Design the shaft through which a hand crank rewinds a hose reel; 60 a year.

Distances are along the shaft from the reel's axis. The pinion, bored 17 mm, occupies 68 to 112 mm and is held by a 5 mm cross pin at 101 mm. A cast bracket, reamed 17 mm, is the only bearing and runs from 112.5 to 182.5 mm. At 160 mm a 10 mm brass brake pad presses on the shaft. The crank is pushed on from the free end: its socket is reamed 22.2 mm for a depth of 60 mm, and slotted to drive a 5 x 32 mm cross pin at 230 mm. The hose guide begins at 325 mm.

The shaft must not wander along its bearing by more than about 1 mm, or the gears lose their mesh. A forced crank gives 20 Nm, by a hand on a grip whose throw is 135 mm and whose middle is at 491 mm. The unit is parked outdoors, often for months, and must then turn freely.

After months outdoors the shaft must still turn in its bearing and under the brake pad, so it is stainless 304, turned from bright bar.

The inner part is 16.94 mm, which runs with 0.06 mm of play in the 17 mm bores. At 183 mm it steps up to 22 mm. Pinion and step then stand 71 mm apart over a 70 mm bracket: 1 mm of end play, with no collar or circlip.

The 22 mm stub fits the crank's socket with about 0.2 mm of play. It ends at 270 mm, 40 mm past the drive pin, to steady the crank and stay well short of the hose guide. A 2 mm chamfer there leads the socket on; the inner end has 1 mm for the pinion.

Both pin holes are 5 mm. The one through the thinner part is the weaker of the two: at 20 Nm it sees about 28 MPa in shear (20,000 Nmm over some 715 mm³), before the hole's local peak. The shaft's weak section is at the step, where the hand also bends it: 20 Nm on a 135 mm throw is 148 N, which acts 308 mm further out and makes about 45,600 Nmm, or 96 MPa over 477 mm³. With 21 MPa of torsion that comes to some 102 MPa, about half of 304's yield of some 205 MPa, before the corner's local peak.

CAD program (OpenSCAD, mm):

```openscad
// Pinion shaft.

$fn = 96;

PIN_D = 5;
TOE = 68;
PINION_END = 112;
PINION_PIN = 101;
END_PLAY = 0.5;
SHAFT_D = 16.94;
STUB_D = 22;
SHAFT_END = 270;
CRANK_PIN = 230;
BRACKET_L = 70;
BRACKET_FROM = PINION_END + END_PLAY;
SHOULDER = BRACKET_FROM + BRACKET_L + END_PLAY;

// A half section (r, z), revolved about Z.
module turned(outline) {
    rotate_extrude()
        polygon(outline);
}

SHAFT_LINE = [
    [SHAFT_D / 2 - 1, -TOE],
    [SHAFT_D / 2, -TOE - 1],
    [SHAFT_D / 2, -SHOULDER],
    [STUB_D / 2, -SHOULDER],
    [STUB_D / 2, 2 - SHAFT_END],
    [STUB_D / 2 - 2, -SHAFT_END]
];

module pins() {
    for (z = [PINION_PIN, CRANK_PIN])
        translate([0, 0, -z])
            rotate([90, 0, 0])
                cylinder(d = PIN_D, h = 2 * STUB_D, center = true);
}

module shaft() {
    difference() {
        turned(concat([[0, -TOE]], SHAFT_LINE, [[0, -SHAFT_END]]));
        pins();
    }
}

shaft();
```
